Customers hook their linkage to a servo with this piece, which pushes onto a steel spline with 25 vee teeth, 5.9 mm across and 0.35 mm deep, standing 4.0 mm above the servo's flat boss. An M3 x 5 screw with a 5.6 mm head holds it, in a thread that starts at the spline's end. The shaft stalls at 0.8 N m; links of 1.2 mm wire should find a choice of radii from about 7 to 16 mm in several directions, within a swing of 21 mm radius. Indoors or out, it must not feel loose, and 50,000 are needed a year.

The fine internal spline comes free with a moulding core, so the horn is injection moulded in PA6-GF30. The socket is 0.015 mm tight on the radius, which takes out the play. It is 3.7 mm deep, so the hub stays 0.3 mm off the servo's boss. A cone at its mouth finds the spline.

Four arms each have 1.3 mm holes at 7.2, 10.3, 13.4 and 16.5 mm, and the tips swing at 18.3 mm. At stall the outer hole sees 0.8 / 0.0165 = 48 N. The arms are 2.5 mm thick and widen toward the hub, which keeps bending near 16 MPa at the holes.

The hub is 8.8 mm across, 1.45 mm thick over the spline's tips. A 6.6 mm well takes the screw's head, on a 1.4 mm web; that leaves 3.6 mm of the screw in the shaft.

The part in CadQuery (millimetres):

```python
"""Horn. Four-armed horn, its hub's mouth on z = 0."""

import math
import cadquery as cq

DRAFT = 0.5
LEAD_IN = 0.3
BREAK = 0.1
SPLINE_TEETH = 25
SPLINE_D = 5.9
SPLINE_DEPTH = 0.35
HORN_THREAD = 3
HORN_TIP, HORN_TIP_R, HORN_WAIST, HORN_T, HORN_H = 16.5, 1.8, 4.8, 2.5, 6.6
HORN_HUB_D, HORN_WELL_D, HORN_HOLE, HORN_HOLE_PITCH, HORN_HOLES = 8.8, 6.6, 1.3, 3.1, 4
HORN_RING_D, HORN_RING_H = 8, 0.3
HORN_SOCKET, HORN_SEAT, HORN_GRIP = 3.7, 5.1, 0.015  # the socket is tight on the spline's radius by the grip


def lean(height, angle=DRAFT):
    """How far a drafted wall moves in over a height."""
    return height * math.tan(math.radians(angle))


def polar(radius, angle):
    return radius * math.cos(angle), radius * math.sin(angle)


def spline_outline(play=0):
    """Vee serrations with small lands; play is added to the radius."""
    tip, pitch = SPLINE_D / 2 + play, math.tau / SPLINE_TEETH
    corners = ((-0.42, tip - SPLINE_DEPTH), (-0.08, tip), (0.08, tip), (0.42, tip - SPLINE_DEPTH))
    points = [polar(r, (k + part) * pitch) for k in range(SPLINE_TEETH) for part, r in corners]
    return cq.Workplane("XY").polyline(points).close()


def turned(px, py, k):
    """A point of the first arm, carried over to arm k."""
    return polar(math.hypot(px, py), math.atan2(py, px) + k * math.pi / 2)


slope = math.atan2(HORN_WAIST - HORN_TIP_R, HORN_TIP - HORN_WAIST)
x, y = polar(HORN_TIP_R, math.pi / 2 - slope)
arms = cq.Workplane("XY").workplane(offset=HORN_H - HORN_T).moveTo(HORN_WAIST, -HORN_WAIST)
for k in range(4):
    arms = (
        arms.lineTo(*turned(HORN_TIP + x, -y, k))
        .threePointArc(turned(HORN_TIP + HORN_TIP_R, 0, k), turned(HORN_TIP + x, y, k))
        .lineTo(*turned(HORN_WAIST, HORN_WAIST, k))
    )

waist = HORN_WAIST + 1
horn = (
    arms.close()
    .extrude(HORN_T)
    .edges("|Z")
    .edges(cq.selectors.BoxSelector((-waist, -waist, 0), (waist, waist, HORN_H)))
    .fillet(1.5)
    .faces(">Z")
    .workplane(origin=(0, 0, 0))
    .pushPoints([turned(HORN_TIP - k * HORN_HOLE_PITCH, 0, arm) for k in range(HORN_HOLES) for arm in range(4)])
    .hole(HORN_HOLE)
)

hub = cq.Solid.makeCone(HORN_HUB_D / 2, HORN_HUB_D / 2 + lean(HORN_H - HORN_T, 1), HORN_H - HORN_T)
horn = (
    horn.union(cq.Workplane(obj=hub))
    .edges("%CIRCLE")
    .filter(lambda e: e.radius() > HORN_HUB_D / 2 + 0.01)
    .fillet(LEAD_IN)
)

# Ring round the screw's well
ring = cq.Solid.makeCone(HORN_RING_D / 2, HORN_RING_D / 2 - BREAK, HORN_RING_H, pnt=cq.Vector(0, 0, HORN_H))
horn = horn.union(cq.Workplane(obj=ring))

# Socket for the 25-tooth spline
mouth = cq.Solid.makeCone(SPLINE_D / 2 + LEAD_IN, SPLINE_D / 2 - 0.5, 0.8)
horn = horn.cut(spline_outline(-HORN_GRIP).extrude(HORN_SOCKET)).cut(cq.Workplane(obj=mouth))

result = (
    horn.faces(">Z")
    .workplane(origin=(0, 0, 0))
    .cboreHole(HORN_THREAD + 0.2, HORN_WELL_D, HORN_H + HORN_RING_H - HORN_SEAT)
)
```
